Behind a robot joint's motor we need a cover that holds the rear motor bearing and carries brake and electronics. Heights count from the housing's ledge, which has an 84 mm bore above it.

- Bearing: 32 mm outside, from 9 to 16 mm, with a 0.5 mm wave washer behind it. A 22.5 mm spacer passes out beyond.
- Motor: iron 69 mm across up to 6.5 mm, windings 65 mm across up to 9.5 mm.
- Ledge threads: M3 at 28°, 135°, 225° and 332°, radius 38 mm.
- M2.5 studs, 4.5 mm long: cap posts at 50°, 180° and 310°, radius 38 mm; board posts at 30°, 150° and 270°, radius 30 mm. All stand at 17.5 mm.
- Brake solenoid at 95°, on two M2 screws 15 mm apart, 20.5 mm out. It takes about 55 N sideways.
- Three 2.1 mm wires pass side by side at 0°, radius 39.5 mm. The housing's bore is open to the side there, and they are laid in when the cover is already in, with plugs up to 5 mm across. The motor's plug, 9 × 4.6 mm, passes at 230°, radius 31 mm.

Yearly need: 100.

The loads are small; what matters is that the bearing sits true to the housing. So the outside (83.98 mm) and the 32 mm bearing seat are turned together, from a 6061-T6 slug.

The shape is a shallow cup. Its 70 mm skirt clears the motor's iron and stands on the ledge, and its 7 mm floor starts 10.5 mm up, 1 mm over the windings. A 1 mm lip, open to 29 mm, backs the wave washer and lets the spacer through.

Four 3.4 mm holes run down through the skirt to the ledge's threads. The cap posts also stand over the skirt, where there is depth for blind threads. The board posts and the solenoid's screws get threads right through the floor.

For the wires I mill a notch 12 mm wide, open to the rim, so they lie in from the side. The motor's plug gets a 12 × 6 mm slot, large enough to pass it with the leads already fitted.

The part in CadQuery (millimetres):

```python
"""Large carrier. z = 0 is the joint's output end; the housing's ledge, from which the brief counts heights, lies at z = 69."""

import math
import cadquery as cq

PILOT = 0.01  # the carrier's outside is twice this under the housing's bore, which centres it
LEAD = 0.5  # lead-in chamfer
EDGE = 0.3  # broken edge
PITCH = {2: 0.4, 2.5: 0.45, 3: 0.5, 4: 0.7, 5: 0.8, 6: 1, 8: 1.25}
CLEAR = {2: 2.4, 2.5: 2.9, 3: 3.4, 4: 4.5, 5: 5.5, 6: 6.6, 8: 9}
DRILL_POINT = 0.3  # height of a 118 degree point, times the drill
CAP_SCREWS = (50, 180, 310)
CARRIER_SCREWS = (28, 135, 225, 332)
BOARD_SCREWS = (30, 150, 270)
BRAKE_ANGLE = 95
MOTOR_LEAD_ANGLE = 230
POST_SCREW = 2.5
POST_STUD = 4.5
SPACER_LENGTH = 3
END_TURNS = 3  # a stator's windings stand so far out of its iron
WAVE_GAP = 0.5
CARRIER_LIP = 1
SOLENOID_EARS = (2, 7.5)
WIRE_WAY = 12
LEAD_WINDOW = (12, 6)  # the motor's plug passes it


class Large:
    """One size of joint. Everything from the roller bearing on is inside"""

    roller = (45, 70, 10)  # crossed-roller bearing: bore, outside, width
    seal = (50, 62, 5)  # lip seal: shaft, outside, width
    cup = (52, 29, 32, 3)  # flexspline: outside, length, boss, thickness of the boss
    wall = 9.5  # between gear and motor
    bearing = (6804, 20, 32, 7)  # motor bearings: number, bore, outside, width
    stator = (69, 42, 22)  # outside, bore, length
    deck = 69  # the carrier's seat
    recess_d = 84  # bore round the carrier
    carrier_screw = (3, 25)  # thread, length
    post_r = (38, 30)  # radii of the cap's posts and of the board's

    z_race = seal[2] + 0.5
    z_race_end = z_race + roller[2]
    z_cup = z_race_end + 2.5
    z_gear = z_cup + cup[1]
    z_stator = z_gear + wall
    z_stack = z_stator + END_TURNS
    z_rotor = z_stack + 0.5
    rotor_length = stator[2] - 2 * END_TURNS - 1
    z_rear = z_rotor + rotor_length + SPACER_LENGTH
    z_rear_end = z_rear + bearing[3]
    z_top = z_rear_end + WAVE_GAP + CARRIER_LIP
    shaft_d = bearing[1]
    star_r = shaft_d / 2 + 7.5
    solenoid_r = star_r + 1
    lane = stator[0] / 2 + 5  # where the wires rise from the branch
    lead_r = stator[0] / 2 - 3.5


def section(*corners):
    """Half section of a round piece, from its corners (diameter, z)."""
    return cq.Workplane("XZ").polyline([(d / 2, z) for d, z in corners]).close()


def tapped(thread, grip):
    """A blind thread for a screw that enters by grip; tap and drill each run on by 1.6 pitches."""
    pitch = PITCH[thread]
    drill = thread - pitch
    depth = grip + 1.6 * pitch
    bottom = depth + 1.6 * pitch
    return section(
        (0, 0.5), (thread, 0.5), (thread, -depth), (drill, -depth), (drill, -bottom), (0, -bottom - DRILL_POINT * drill)
    ).revolve(360, (0, 0), (0, 1))


def at_angles(angles, radius):
    return [(radius * math.cos(math.radians(angle)), radius * math.sin(math.radians(angle))) for angle in angles]


def solenoid_screws(m):
    return [(m.solenoid_r + SOLENOID_EARS[0], side * SOLENOID_EARS[1]) for side in (-1, 1)]


def lead_window(m):
    """Where the motor's leads pass the carrier; x points outward."""
    return (
        cq.Workplane("XY")
        .transformed(rotate=(0, 0, MOTOR_LEAD_ANGLE))
        .center(m.lead_r, 0)
        .slot2D(*LEAD_WINDOW, 90)
        .extrude(m.z_top)
    )


def make_carrier(m):
    _, _, seat, width = m.bearing
    inside, outside, roof = m.stator[0] + 1, m.recess_d - 2 * PILOT, m.z_top - width

    carrier = section(
        (inside + 2 * LEAD, m.deck),
        (outside - 2 * LEAD, m.deck),
        (outside, m.deck + LEAD),
        (outside, m.z_top - EDGE),
        (outside - 2 * EDGE, m.z_top),
        (seat - 3, m.z_top),
        (seat - 3, m.z_top - CARRIER_LIP),
        (seat, m.z_top - CARRIER_LIP),
        (seat, roof + LEAD),
        (seat + 2 * LEAD, roof),
        (inside, roof),
        (inside, m.deck + LEAD),
    ).revolve(360, (0, 0), (0, 1))

    wire_way = (
        cq.Workplane("XY", origin=(m.lane + 7, 0, m.deck))
        .box(20, WIRE_WAY, m.z_top - m.deck, centered=(True, True, False))
        .edges("|Z")
        .fillet(3.5)
    )
    carrier_holes = (
        cq.Workplane("XY")
        .pushPoints(at_angles(CARRIER_SCREWS, m.post_r[0]))
        .circle(CLEAR[m.carrier_screw[0]] / 2)
        .extrude(m.z_top + 1)
    )
    board_holes = (
        cq.Workplane("XY")
        .pushPoints(at_angles(BOARD_SCREWS, m.post_r[1]))
        .circle(POST_SCREW / 2)
        .extrude(m.z_top + 1)
    )
    solenoid_holes = (
        cq.Workplane("XY")
        .transformed(rotate=(0, 0, BRAKE_ANGLE))
        .pushPoints(solenoid_screws(m))
        .circle(2 / 2)
        .extrude(m.z_top + 1)
    )

    carrier = carrier.cut(wire_way).cut(carrier_holes)
    thread = tapped(POST_SCREW, POST_STUD)
    for x, y in at_angles(CAP_SCREWS, m.post_r[0]):
        carrier = carrier.cut(thread.translate((x, y, m.z_top)))
    return carrier.cut(board_holes).cut(solenoid_holes).cut(lead_window(m))


result = make_carrier(Large)
```
